This is the upper body of a toy spider that children lean on. Datum: floor under the chest, y rearward, z up, mm.
- Lower tray: rim at z = 21, an ellipse 109 × 128 centred at y = 82.5, joined under the head by one of 71 × 87 centred at y = -1.5. Its 2.6 × 8 mm screws, with their heads at z = 44, come up through seats at z = 45.5: (±14, 28), (±38, 57), (±32, 116).
- Battery box: lug tops at z = 57.7, 2.3 mm screws at (±28.3, 63) and (±28.3, 102.5); opening 45 × 56.4 at y = 82.75.
- Back cover: 62 wide, y = 38.7 to 118.7; 2.6 mm screw at (0, 44.5), seat z = 70.5; 10 mm rear tab.
- Face: joint at y = -18, leaning back 8°; 2.3 mm screws at (±22.5, -6), z = 50.
- Crown: 3 mm pegs at (±12, 4) and (0, 16), down to z = 60.5; it comes off for filling.
- Water inlet at (0, -3), in the tank's neck of 13.6 bore: 10.4 outside in a 10 × 2 O-ring at z = 47.4 to 49.4; bore 8.0 at z = 61.6 for a plug.
- Lamp leads need holding up.
- 110 N on the back; 100,000 a year.

Everything that the shell meets can be reached from above or below, so I draw it straight up and down as one ABS moulding without slides. Sides lean for draft, and the bosses hang from the roof.

The skin is 2.2 mm on the abdomen and 1.8 mm on the head. The back cover's bed lies 1 mm lower, which leaves 1.2 mm there and lets the cover sit nearly flush. Six bosses, 5.4 mm at their ends, share the 110 N: about 18 N each on average. The roof is low over the front pair: pilots that kept as far below the skin as the others would end at z = 50.9, and the screws, which reach 52.0, would bottom 1.1 mm before they clamp. So these two pilots go up to z = 52.5, which leaves about 1.2 mm of skin over them.

The inlet is part of the shell. A funnel 13 mm wide narrows into the spout, and what overflows runs off over the head. The three peg sockets stand open while the crown is off. They go down to z = 59, and in bosses that ended at z = 60 they would let water into the body. So these bosses reach down to z = 57.5, which gives each socket a floor of 1.5 mm. The joint with the face runs 2 mm in front of the funnel, and would let water in too. I have it sealed with a bead of neutral-cure silicone, laid along the shell's whole front edge before the face goes on. That is one more step in assembly: what squeezes out on top must be wiped off, or the crown won't seat, and the face must be cut free if it ever has to come off. Four ribs round the spout end 0.4 mm above the O-ring and keep it down while the shell is on. They rise with the shell, so the ring can come away on the spout when the shell is lifted; it must be pressed back into the neck before the shell goes on again. Two slotted forks under the roof grip the lamp leads.

Stepped half rings on the flanks and a groove down the tail are styling.

The part in CadQuery (millimetres):

```python
"""Top shell."""

import math
import cadquery as cq

WALL = 1.8
THIN = 1.5
DRAFT = 0.75
SIDES = (1, -1)  # left, right
SMALL_PILOT = 1.8
SMALL_BOSS = 4.8
LARGE_PILOT = 2.05
PILOT_MIN = 7  # the screws from below reach 6.5 into their bosses
LARGE_BOSS = 5.4
LEAD_IN = 0.4  # chamfer round the spout's end, which leads it into the O-ring
SEAM = 21
DOME_FOOT = 19
DOME_LEAN = 0.02  # draft, as a share of the width
ABDOMEN = (54.5, 64, 68.2, 82.5, 2.25)
HEAD = (36.8, 45, 48.8, -1.5, 2.55)
RECESS, ABDOMEN_WALL = 1, 2.2  # the collar and the panel's bed lie RECESS under the skin
COLLAR_Y, COLLAR_LEAN = 33.2, 7.3
NAPE_W = 26  # a raised tongue runs from the panel's notch over the collar
SPLIT_Y, SPLIT_LEAN = -18, 8  # joint of face and shell, at the seam; silicone seals it
RING_CENTRE, RING_STEP = (80, 20), 0.45  # stepped half rings on the flanks
RINGS = [(32.5, 48), (24, 52), (15.5, 54.5)]  # radius, and the x at which it holds
TAIL_GROOVE = 1  # the seam down the tail
TOWERS = [(14, 28), (38, 57), (32, 116)]
TOWER_TOP = 45.5
FORKS_AT, FORK_SIZE, FORK_TIP, FORK_SLOT = (7.5, 21), (4.2, 1.3), 50, (1.7, 5)  # forks under the roof grip the lamps' leads
WELL_Y = 44.5
WELL_D = 9.4
WELL_SEAT = 70.5
PANEL_REAR = 118.7
PANEL = [[(0, 39.8), (3.3, 41.2), (4.7, 44.5)], [(4.7, 44.5), (4.7, 45.7)], [(4.7, 45.7), (7, 45.7)], [(7, 45.7), (13.4, 38.7)],
         [(13.4, 38.7), (21, 38.7)], [(21, 38.7), (27, 43.7), (31, 51.5)], [(31, 51.5), (31, 104.5)], [(31, 104.5), (28, 112.3), (22, 118.2)],
         [(22, 118.2), (17.5, 118.2)], [(17.5, 118.2), (14, 115.3)], [(14, 115.3), (8, PANEL_REAR)], [(8, PANEL_REAR), (0, PANEL_REAR)]]
HOOK_W = 10
CROWN_PEGS, PEG_D, PEG_END = [(12, 4), (-12, 4), (0, 16)], 3, 59  # they only guide it
FILLER_Y, FUNNEL_D, FUNNEL_Z = -3, 13, (64, 66.8)  # the shell's funnel, under the crown
SPOUT_D, SPOUT_BORE, SPOUT_END = 10.4, 7.7, 45.8  # it is sealed in the tank's neck
FACE_SCREW, FACE_TAB_Z = (22.5, -6), 48.5
RING_CORD = 2
NECK_BORE = 13.6
NECK_FLOOR = 47.4
BAY_Y, BAY_W, BAY_L, BAY_FLOOR = 82.75, 45, 56.4, 57.7
BOX_SCREWS = [(28.3, 63), (28.3, 102.5)]


def both_sides(places):
    return [(side * x, y) for side in SIDES for x, y in places]


def pins(d, root, tip, places=((0, 0),), draft=DRAFT, plane="XY"):
    """Drafted rounds, d across at the tip: bosses, or the pins that form holes."""
    plane = cq.Plane.named(plane)
    way = math.copysign(1, tip - root)
    wide = d / 2 + abs(tip - root) * math.tan(math.radians(draft))
    cone = cq.Solid.makeCone(wide, d / 2, abs(tip - root))
    seats = [cq.Plane(plane.toWorldCoords((x, y, root)), plane.xDir, plane.zDir * way) for x, y in places]
    return cq.Workplane("XY").newObject([cone.moved(cq.Location(seat)) for seat in seats])


def wire_fork(at, root, tip):
    """A hanging rib whose slot grips leads that run along y."""
    slot = block(FORK_SLOT[0], 3, tip - 1, tip + min(FORK_SLOT[1], root - tip - 0.5), at, 0.5)
    return block(*FORK_SIZE, root, tip, at, 0.5).cut(slot)


def block(w, l, root, tip, at=(0, 0), draft=DRAFT):
    """A drafted block, w by l at the tip."""
    grow = 2 * abs(tip - root) * math.tan(math.radians(draft))
    seat = cq.Plane((*at, root), (1, 0, 0), (0, 0, math.copysign(1, tip - root)))
    return cq.Workplane(seat).rect(w + grow, l + grow).extrude(abs(tip - root), taper=draft)


def behind(y, lean):
    """All that lies behind a plane through y at the seam, which leans back."""
    return (
        cq.Workplane("XY")
        .box(200, 200, 200, centered=(True, False, False))
        .translate((0, 0, -60))
        .rotate((0, 0, 0), (1, 0, 0), -lean)
        .translate((0, y, SEAM))
    )


def dome_width(size, rise):
    """A dome's width at a share of its height, as a share of that at its foot."""
    return max(1 - rise ** size[4], 0) ** (1 / size[4]) * (1 - DOME_LEAN * rise)


def dome(size, off=0.0):
    """The solid dome, with its surface moved out by off."""
    wide, long, high = (s + off for s in size[:3])
    turns = [math.radians(k * 360 / 32 + (-100 if size == ABDOMEN else 100)) for k in range(32)]
    rings = []
    for rise in 0, 0.12, 0.25, 0.38, 0.5, 0.62, 0.73, 0.82, 0.9, 0.955, 0.985, 0.998, 1:
        share = max(dome_width(size, rise), 0.001)  # a tiny ring closes the top
        points = [
            cq.Vector(wide * share * math.cos(turn), size[3] + long * share * math.sin(turn), DOME_FOOT + high * rise)
            for turn in turns
        ]
        rings.append(cq.Wire.assembleEdges([cq.Edge.makeSpline(points, periodic=True, parameters=list(range(33)))]))
    return cq.Workplane(obj=cq.Solid.makeLoft(rings))


def on_dome(size, off, x, y):
    """Height at which a line up from the seam leaves a dome."""
    across = math.hypot(x / (size[0] + off), (y - size[3]) / (size[1] + off))
    near, far = SEAM, SEAM + 90
    for _ in range(30):
        z = (near + far) / 2
        inside = across < dome_width(size, (z - DOME_FOOT) / (size[2] + off))
        near, far = (z, far) if inside else (near, z)
    return z


def roof(x, y, off=0.0):
    """Height of the body's skin over a place, moved out by off."""
    return max(on_dome(size, off, x, y) for size in (HEAD, ABDOMEN))


def panel_prism(more):
    """The panel's outline, moved out by more, as a tall prism."""
    half = PANEL[:-1]
    mirrored = [[(-x, y) for x, y in reversed(run)] for run in reversed(half)]
    rear = [half[-1][-1], mirrored[0][0]]
    outline = cq.Workplane("XY", origin=(0, 0, 55)).moveTo(*half[0][0])
    for run in [*half, rear, *mirrored]:
        outline = outline.lineTo(*run[1]) if len(run) == 2 else outline.threePointArc(*run[1:])
    return outline.close().offset2D(more, "intersection").extrude(45)


def filler(wall=0.0):
    """The inside of funnel and spout, or with wall what lies so far round it."""
    low, high = (z - wall / 2 for z in FUNNEL_Z)
    bore = SPOUT_BORE / 2 + wall
    throat = bore + (low - SPOUT_END) * math.tan(math.radians(0.55))
    rim = FUNNEL_D / 2 + wall
    return (
        cq.Workplane("XZ", origin=(0, FILLER_Y, 0))
        .polyline([(0, SPOUT_END), (bore, SPOUT_END), (throat, low), (rim, high), (rim + 0.1, 72), (0, 72)])
        .close()
        .revolve(360, (0, 0, 0), (0, 1, 0))
    )


towers, box_screws, face_screws = both_sides(TOWERS), both_sides(BOX_SCREWS), both_sides([FACE_SCREW])

# stands over the collar, the panel's bed and the tail groove
groove = (
    cq.Workplane("XZ", origin=(0, PANEL_REAR - 1, 0))
    .polyline([(-TAIL_GROOVE / 2, 0), (TAIL_GROOVE / 2, 0), (TAIL_GROOVE, 90), (-TAIL_GROOVE, 90)])
    .close()
    .extrude(-40)
)
skin = (
    dome(ABDOMEN)
    .intersect(behind(COLLAR_Y, COLLAR_LEAN).union(block(NAPE_W, 30, 45, 80, (0, COLLAR_Y), 3)))
    .cut(panel_prism(0.25))
    .cut(groove)
)

room = (
    dome(ABDOMEN, -ABDOMEN_WALL)
    .union(dome(HEAD, -WALL))
    .cut(pins(LARGE_BOSS, 75, TOWER_TOP, towers))
    .cut(pins(SMALL_BOSS, 85, BAY_FLOOR, box_screws))
    .cut(pins(SMALL_BOSS, 70, FACE_TAB_Z + THIN, face_screws))
    .cut(pins(PEG_D + 2.6, 70, PEG_END - THIN, CROWN_PEGS))  # the sockets' floors keep spilt water out
    .cut(pins(WELL_D + 3.2, 85, WELL_SEAT - THIN, [(0, WELL_Y)]))
    .cut(pins(LARGE_BOSS, WELL_SEAT, WELL_SEAT - 7.5, [(0, WELL_Y)]))
)
# the filler's spout with four ribs that keep the O-ring down, and the forks for the leads
room = room.cut(filler((SPOUT_D - SPOUT_BORE) / 2))
for size in (NECK_BORE - 0.5, 1.1), (1.1, NECK_BORE - 0.5):
    room = room.cut(block(*size, 70, NECK_FLOOR + RING_CORD + 0.4, (0, FILLER_Y), 0.5))
for at in both_sides([FORKS_AT]):
    room = room.cut(wire_fork(at, 70, FORK_TIP))

shell = dome(ABDOMEN, -RECESS).union(dome(HEAD)).union(skin)
for step, (radius, x) in enumerate(RINGS, 1):
    raised = dome(ABDOMEN, RING_STEP * step)
    for side in SIDES:
        cone = pins(2 * radius - 12, side * (x - 12), side * (x + 13), [RING_CENTRE], 25, "YZ")
        shell = shell.union(raised.intersect(cone))
shell = (
    shell.cut(room)
    .cut(cq.Workplane("XY").box(400, 400, SEAM, centered=(True, True, False)))
    .intersect(behind(SPLIT_Y, SPLIT_LEAN))
    # battery window, the slot for the panel's tab and the seat of its well
    .cut(block(BAY_W, BAY_L, 95, 66, (0, BAY_Y)))
    .cut(block(HOOK_W + 1, 4.5, 85, 70, (0, PANEL_REAR - 2.2)))
    .cut(pins(WELL_D + 0.6, 85, WELL_SEAT, [(0, WELL_Y)]))
    .cut(pins(LARGE_PILOT, WELL_SEAT + 1, WELL_SEAT - 8, [(0, WELL_Y)], 0.5))
    # funnel and sockets under the crown
    .cut(filler())
    .cut(pins(PEG_D + 0.15, 70, PEG_END, CROWN_PEGS, 0.6))
)
shell = (
    shell.faces(cq.selectors.NearestToPointSelector((0, FILLER_Y, SPOUT_END)))
    .edges(cq.selectors.RadiusNthSelector(-1))
    .chamfer(LEAD_IN)
)
for d, foot, places in (LARGE_PILOT, TOWER_TOP, towers), (SMALL_PILOT, BAY_FLOOR, box_screws), (SMALL_PILOT, FACE_TAB_Z + THIN, face_screws):
    for x, y in places:
        shell = shell.cut(pins(d - 0.1, foot - 1, max(roof(x, y, -2.8), foot + PILOT_MIN), [(x, y)], 0.5))

result = shell
```
